The right side brush of a robot cleaner needs a flat gearbox housing, 50,000 a year. Millimetres; z = 0 at the motor's face and runs down toward the brush, x forward, y outward.
- Axes: output (0, 0), gears (0, −15) and (0, −30), motor (16, −30). The large gears are 24.7 across.
- A lid closes it at z 17 with 2.2 screws at (14.2, −7.5), (−14.2, −22.5) and (8, −44.2).
- Bush at the output, 8 across, z 2.5 to 6.5. Gear pins, 2 across, start at z 3 (y −15) and z 1 (y −30).
- The motor can is 24.4 across, with two M2 holes 17 apart along y. Its pinion, 9.3 across, is already pressed on.
- A bump switch, 5.8 thick with two 2 mm holes 6.5 apart, sits on the motor's side at (8.2, 8.6), facing 50° outward from x.
- Output torque peaks at 0.07 N m. Hair and dust surround it.

All the axes are parallel, so the case is an L-shaped cup, injection-moulded in ABS and drawn along them. The floor is 2 mm and the walls are 1.6 mm. Inside, the gears clear the wall by about 1.4 mm.

The pinion is on the shaft before assembly, so the floor has a 9.7 mm hole that lets it through. That hole is too large to centre the motor. A sleeve 4 mm deep, with a 24.55 mm bore, centres the can instead, and two screws hold it. A motor can then be changed whole.

The bush's seat is 0.03 mm tight, and the pins press into 1.98 mm holes in bosses that rise from the floor. The seats of the bush and both pins come from one core, which keeps those three centres true.

Two 1.96 mm pegs, 4.8 mm long, carry the bump switch at its 50° angle, so it needs no bracket.

CAD program (OpenSCAD, mm):

```openscad
// Right brush case.

$fn = 128;
eps = 0.01;

WALL = 2;
DRAFT = 0.6;
RIB_ROOT = WALL / 4;  // inside radius at the roots of ribs and bosses
PILOT_S = 1.7;
BOSS_S = 4.8;
MODULE = 0.5;
SHIFT = 0.3;
WHEEL_TEETH = 48;
PINION_TEETH = 12;
BRUSH_PINION_TEETH = 16;
STAGE = MODULE * (WHEEL_TEETH + PINION_TEETH) / 2;
BRUSH_STAGE = MODULE * (WHEEL_TEETH + BRUSH_PINION_TEETH) / 2;
PLANES = [3.4, 7.8, 12.2];  // of the three stages, from the motor's face
CASE_R = 15.5;
CASE_WALL = 1.6;
CASE_DEPTH = 17;
BUSH_OD = 8;
BUSH_AT = 2.5;
BUSH_L = 4;
BUSH_PRESS = 0.03;
NOSE_D = 11.2;
PIN_AT = [3, 1];  // of the second and the first compound gear
PIN_SEAT = 1.98;
MOTOR_D = 24.4;  // can motors of sizes 370 and 300
MOTOR_HOLES = 17;
MOTOR_THREAD = 2;
BRUSH_TRAIN = [[0, 0], [0, STAGE], [0, 2 * STAGE], [BRUSH_STAGE, 2 * STAGE]];
SCREW_OFF = 14.2;
BRUSH_CASE_SCREWS = [[SCREW_OFF, STAGE / 2], [-SCREW_OFF, 1.5 * STAGE], [BRUSH_STAGE / 2, 2 * STAGE + SCREW_OFF]];
SLEEVE_D = 28.8;
SLEEVE_L = 4;
SWITCH_T = 5.8;
SWITCH_PITCH = 6.5;
BRUSH_X = 82;
BRUSH_Y = 96;
BRUSH_TOP = 43;  // the motor's face
BUMPER_AHEAD = 2.5;
BUMP_ANGLE = 50;  // the switches face outward from the brush drives
BUMP_R = 136.5;

// A train's straight runs.
LEGS = [[BRUSH_TRAIN[0], BRUSH_TRAIN[2]], [BRUSH_TRAIN[2], BRUSH_TRAIN[3]]];

function tip_r(teeth, shift) = MODULE * (teeth / 2 + 1 + shift);

function arc(centre, r, from, to, steps = 12) =
    [for (i = [0:steps]) let (a = from + (to - from) * i / steps) centre + r * [cos(a), sin(a)]];

// Stands its children at z0, pointing toward z1.
module toward(at, z0, z1) {
    translate([at[0], at[1], z0]) rotate([z1 < z0 ? 180 : 0, 0, 0]) children();
}

// A round boss or hole, d across at z0 and narrowing toward z1.
module post(at, d, z0, z1, draft = DRAFT) {
    high = abs(z1 - z0);
    toward(at, z0, z1) cylinder(h = high, r1 = d / 2, r2 = d / 2 - high * tan(draft));
}

module pin(at, d, z0, z1) {
    post(at, d, z0, z1, 0);
}

// A boss that is d across at its free end z1.
module boss(at, d, z0, z1) {
    post(at, d + 2 * abs(z1 - z0) * tan(DRAFT), z0, z1);
}

// A cored hole that is d across where its screw or pin bites, 4 under the mouth.
module pilot(at, d, mouth, floor) {
    post(at, d + 8 * tan(DRAFT), mouth + eps, floor);
}

// A straight land that grips a bush lightly, under a drafted lead-in; a gear overhangs each bush and keeps it in.
module bush_seat(mouth, floor) {
    land = floor + 2.8;
    pin([0, 0], BUSH_OD - BUSH_PRESS, floor, land + eps);
    post([0, 0], BUSH_OD + 0.02, land, mouth, -DRAFT);
}

// A round pocket, d across at its mouth, with a radius r round its floor.
module eased(at, d, mouth, floor, r) {
    high = abs(floor - mouth);
    centre = [d / 2 - high * tan(DRAFT) - r * tan(45 - DRAFT / 2), high - r];
    toward(at, mouth, floor) rotate_extrude()
        polygon(concat([[0, -eps], [d / 2, -eps], [d / 2, 0]], arc(centre, r, DRAFT, 90), [[0, high]]));
}

// A boss, d across at its free end z1, with a radius round its root, which runs out just inside the face at the height z.
module rooted(at, d, z, z1, r) {
    root = z - 0.02 * sign(z1 - z);
    high = abs(z1 - root);
    centre = [d / 2 + high * tan(DRAFT) + r * tan(45 - DRAFT / 2), r];
    toward(at, root, z1) rotate_extrude()
        polygon(concat([[0, 0]], arc(centre, r, 270, 180 + DRAFT), [[d / 2, high], [0, high]]));
}

module switch_pegs(at, z) {
    for (s = [1, -1])
        post([at[0], at[1] + s * SWITCH_PITCH / 2], 1.96, z - eps, z + SWITCH_T - 1);
}

// The room for the gears, with a radius round its floor.
module case_room() {
    for (run = LEGS)
        hull() for (at = run) eased(at, 2 * (CASE_R - CASE_WALL), CASE_DEPTH, WALL, CASE_WALL / 2);
}

// A cup with the inner bush's seat and bosses for both gear pins. A sleeve centres the motor's can, whose pinion passes through the floor.
module gear_case(train, screws, teeth) {
    difference() {
        union() {
            difference() {
                union() {
                    for (run = LEGS)
                        hull() for (at = run) post(at, 2 * CASE_R, CASE_DEPTH, 0);
                    for (at = screws) post(at, BOSS_S + 0.2, CASE_DEPTH, 0);
                    rooted(train[3], SLEEVE_D - 2 * (SLEEVE_L + 0.1) * tan(DRAFT), 0, -SLEEVE_L, RIB_ROOT);
                }
                eased(train[3], MOTOR_D + 0.15, -SLEEVE_L, 0, 0.7);
                case_room();
            }
            for (at = screws) boss(at, BOSS_S - 0.4, 1, CASE_DEPTH);
            rooted(train[0], NOSE_D, WALL, BUSH_AT + BUSH_L, CASE_WALL / 2);
            rooted(train[1], 4.6, WALL, PLANES[1] - 0.2, RIB_ROOT);
            boss(train[2], 4.6, 1, PLANES[0] - 0.2);
        }
        bush_seat(CASE_DEPTH, BUSH_AT);
        for (i = [0, 1]) pin(train[i + 1], PIN_SEAT, PIN_AT[i], PLANES[1]);
        pin(train[3], 2 * tip_r(teeth, SHIFT) + 0.4, -eps, WALL + eps);
        for (s = [1, -1])
            pin(train[3] + [0, s * MOTOR_HOLES / 2], MOTOR_THREAD + 0.2, -eps, WALL + eps);
        for (at = screws) pilot(at, PILOT_S, CASE_DEPTH, WALL);
    }
}

// Carries the bump switch on two pegs
module left_brush_case() {
    gear_case(BRUSH_TRAIN, BRUSH_CASE_SCREWS, BRUSH_PINION_TEETH);
    rotate([180, 0, 0]) translate([-BRUSH_X, -BRUSH_Y, -BRUSH_TOP])
        translate([BUMPER_AHEAD, 0, 0]) rotate(BUMP_ANGLE)  // x runs out through the left bump switch
            switch_pegs([BUMP_R, 0], BRUSH_TOP);
}

mirror([0, 1, 0]) left_brush_case();
```
